This part holds an eyepiece lens and moves it to suit the user's eye.

- It screws on a fixed brass tube with an M16 × 0.75 outside thread, 3.7 mm long. A shoulder 21 mm across lies 0.6 mm below the part's lower end in the normal position.
- Lens: 8 mm across, 1.9 mm thick at the edge, focal length 7.5 mm. Its flat side faces the eye, 8.3 mm above the part's lower end.
- Adjustment: about 5 dioptres each way.
- A plastic grip ring, 19.42 mm bore and 6.8 mm long, is pressed on from the eye's end.
- A cover with a 25 mm hole must lift off over the whole eyepiece.
- No stray reflections. Outdoor use.
- 6,000 a year.

With a 7.5 mm lens, one dioptre is 7.5² / 1,000 = 0.056 mm of travel. On a 0.75 mm pitch that is 27° of turn, so five dioptres take about 135° each way. That is fine enough to set and quick enough to use. Inward it needs 0.28 mm of the 0.6 mm available.

Lens and thread must share an axis, so the cell is turned from 6061 bar. Black anodising dulls its inside.

The lens sits in an 8.06 mm bore against a ledge at 8.3 mm, and is bonded. A 5 mm hole, chamfered toward the eye, leaves 1.5 mm of ledge to hold it.

The outside is 19.5 mm and knurled, 0.08 mm over the grip ring's bore, so the ring stays on by its press fit. A finely knurled band at the lower end is 23.4 mm across and 1.8 mm wide, and passes through the cover's 25 mm hole.

CAD program (build123d, mm):

```python
"""Eyepiece cell."""

import math
from build123d import *

EYE_THREAD = 16


def corners_at(sketch, corners):
    return [v for v in sketch.vertices() if any(math.dist((v.X, v.Y), c[:2]) < 1e-4 for c in corners)]


def shape(*corners):
    """A closed outline through (u, v), or (u, v, radius) where the corner is round."""
    points = [c[:2] for c in corners]
    anticlockwise = sum(a[0] * b[1] - a[1] * b[0] for a, b in zip(points, points[1:] + points[:1])) > 0
    with BuildSketch() as s:
        Polygon(*(points if anticlockwise else points[::-1]), align=None)
        for radius in sorted({c[2] for c in corners if len(c) > 2 and c[2] > 0}):
            fillet(corners_at(s, [c for c in corners if c[2:] == (radius,)]), radius)
    return s.sketch


def section(*corners):
    """Half the section of a round piece, through (r, z), or (r, z, chamfer)."""
    with BuildSketch() as s:
        add(shape(*[c[:2] for c in corners]))
        for size in sorted({c[2] for c in corners if len(c) > 2}):
            chamfer(corners_at(s, [c for c in corners if c[2:] == (size,)]), size)
    return Plane.XZ * s.sketch


def turned(*corners, mode=Mode.ADD):
    revolve(section(*corners), Axis.Z, mode=mode)


EYE_CELL_BORE = 6.4
EYE_BAND_D = 23.4
EYE_BAND_H = 1.8

with BuildPart() as p:
    turned((EYE_THREAD / 2, 0), (EYE_BAND_D / 2, 0, 0.3), (EYE_BAND_D / 2, EYE_BAND_H, 0.3), (9.75, EYE_BAND_H), (9.75, 9, 0.4), (2.5, 9, 0.5), (2.5, 8.3), (4.03, 8.3), (4.03, EYE_CELL_BORE), (EYE_THREAD / 2, EYE_CELL_BORE))

result = p.part
```
